We need a small stop for the sliding extension of a watch clasp. It is fixed in the slide and runs in a slot of the blade above, ending the travel both ways. Right out, it takes the whole bracelet pull of 200 N.

Take the slide's top face as datum. The slide is 0.9 mm thick with a 1.6 mm hole. The blade above lies from 0.15 to 0.75 mm, and its slot is 2.6 mm wide with round ends. The slide can float 0.15 mm up or down. Another blade passes overhead with its underside at 0.9 mm. The underside of the slide touches the wrist, so nothing may stand out there.

The stop can only be fitted once the slide is in its guide, through that slot. It sees sea water. Quantity: 60,000 a year.

Fitting through a 2.6 mm slot limits the head, so I make it 2.2 mm across: it drops through freely and still stands on a shoulder round the 1.6 mm hole.

Its height is a balance. At 0.7 mm the head keeps 0.4 mm of overlap with the blade when the slide has dropped, and stays 0.05 mm under the blade overhead when the slide has risen.

The shank is 0.9 mm long, flush with the slide's underside, where it is welded. In shear it carries 200 / 2.01 mm² = 99 MPa.

A plain headed shape in 316 suits cold heading from wire in one blow, with no chips. Tumbling then takes off the sharp edges.

The part in FreeCAD (millimetres):

```python
"""Stop pin. Put in through the slot of the bed once the extension lies in its guide."""

import FreeCAD as App
import Part
from FreeCAD import Vector

SLIDE_T = 0.9
STOP_D = 2.2
STOP_H = 0.7
STOP_SHANK = 1.6

head = Part.makeCylinder(STOP_D / 2, STOP_H)
shank = Part.makeCylinder(STOP_SHANK / 2, SLIDE_T, Vector(0, 0, -SLIDE_T))

result = head.fuse(shank).removeSplitter()
Part.show(result)
```
